- Holds a motor's angle sensor still after its zero angle has been set. Loosened, it must let the sensor's body be turned by hand.
- The body is 52.4 mm across and stands 0.5 mm proud of a cast hub, 70 mm across. Three M3 threads lie in the hub on a 61 mm circle, 120° apart.
- Inside turns a rotor with a nut 18.5 mm over its corners. A 2 mm lead comes out 20 mm from the axis.
- A circuit board's edge passes 36.5 mm from the axis, and a cover lies 9.6 mm behind the body.
- The sensor's own torque is negligible, but the motor shakes.
- Closed, dry compartment. 3,000 yearly.

A plain flat ring does this best. Having no tabs or slots, it lets the sensor turn to any angle, and then grips it evenly.

The bore is 47 mm, so it overlaps the sensor's edge by 2.7 mm and leaves the lead and the nut free. Outside it is 71 mm, which covers the hub and stays 1 mm off the circuit board.

The sensor stands 0.5 mm proud, so the ring touches it first and springs as the screws draw it toward the hub. In 2 mm sheet it is stiff enough to press between the screws as well. At 0.3 N m an M3 screw pulls with roughly 500 N, plenty to hold the sensor against shaking, so the screws need no more torque. Tightened so lightly they could work loose themselves, so they go in with thread lock.

I cut it by laser from galvanised sheet. At 3,000 a year a blanking tool is not needed for a ring with three 3.4 mm holes, and the zinc protects the faces without another step.

The model, in CadQuery:

```python
"""Resolver clamp."""

import math
import cadquery as cq

CLEARANCE = {2.5: 2.7, 3: 3.4, 4: 4.5, 6: 6.6}
CLAMP_BORE, CLAMP_D, CLAMP_THICKNESS, CLAMP_CIRCLE, CLAMP_ANGLE = 47, 71, 2, 61, 60
SMALL_SCREW = 3


def polar(radius, angle):
    return radius * math.cos(math.radians(angle)), radius * math.sin(math.radians(angle))


def ring_of(radius, count, first):
    return [polar(radius, first + 360 * k / count) for k in range(count)]


CLAMP_HOLES = ring_of(CLAMP_CIRCLE / 2, 3, CLAMP_ANGLE)


clamp = (
    cq.Workplane("XY")
    .circle(CLAMP_D / 2)
    .circle(CLAMP_BORE / 2)
    .extrude(CLAMP_THICKNESS)
    .faces(">Z")
    .workplane(origin=(0, 0, CLAMP_THICKNESS))
    .pushPoints(CLAMP_HOLES)
    .hole(CLEARANCE[SMALL_SCREW])
)

result = clamp
```
